Seen from the front, the left edge of a dresser shows the raw edge of a 15 mm side panel and, beside it, a 64 mm wide post; both need a cover, as far as the drawer fronts, that also carries the front corner, up to 940 N, to a nailed-on floor pad 12 mm across. From the cover's lower outer corner, the drawer fronts begin 65 mm in and want a gap of 2 to 5 mm, and the 30 mm thick top begins 30 mm in, with its underside at 959 mm, and runs forward to the cover's face. The post has 8 mm dowels that stand out 9 mm, 38 mm in and at heights of 158, 458 and 878 mm. The drawer fronts are 15 mm thick and shut flush with the cover; 3,000 a year.

The cover is a strip of 15 mm MDF, the thickness of the drawer fronts, so all the faces line up. At 62 mm wide it leaves a 3 mm gap to the drawers.

The top has to come forward to the face, so the upper inner corner is notched 32 mm wide and 30 mm high. The 30 mm that remains runs up beside the top to the full height of 989 mm.

Three blind holes, 9.5 mm deep, take the post's dowels and leave 5.5 mm under the painted face. The 12 mm pad presses 940 N into the strip's lower end, about 8 MPa. That is near what MDF bears, so it has to be tested. It is sawn, notched and drilled from the rear, and the rear stays unpainted for glue.

The part in OpenSCAD (millimetres):

```openscad
// Left stile.
//
// Origin in the middle of its lower end, with the outer edge at -X and the rear at +Y.
// HEIGHT and STILE_DOWEL_Z count from the floor, 2 mm lower, and STILE_DOWEL_X from the dresser's middle.

$fn = 96;

WIDTH = 1626;
HEIGHT = 991;
BOARD = 15;
STILE_W = 62;
TOP_T = 30;
GLIDE_H = 2;
STILE_X = WIDTH / 2 - STILE_W;
STILE_H = HEIGHT - GLIDE_H;
TOP_L = WIDTH - 2 * TOP_T;
DOWEL_D = 8;
DOWEL_IN = 9;
STILE_DOWEL_Z = [160, 460, 880];
STILE_DOWEL_X = 775;

NOTCH_W = TOP_L / 2 - STILE_X;

eps = 0.01;

module stile_holes(hand) {
    x = hand * (STILE_DOWEL_X - STILE_X - STILE_W / 2);
    depth = DOWEL_IN + 0.5;
    for (z = STILE_DOWEL_Z)
        translate([x, BOARD / 2 - depth, z - GLIDE_H])
            rotate([-90, 0, 0])
                cylinder(d = DOWEL_D, h = depth + eps);
}

// notch for the top
module notch(hand) {
    translate([hand * (NOTCH_W - STILE_W - eps) / 2, 0, STILE_H - TOP_T])
        linear_extrude(TOP_T + eps)
            square([NOTCH_W + eps, BOARD + 2 * eps], center = true);
}

module stile(hand) {
    difference() {
        linear_extrude(STILE_H)
            square([STILE_W, BOARD], center = true);
        notch(hand);
        stile_holes(hand);
    }
}

stile(hand = -1);
```
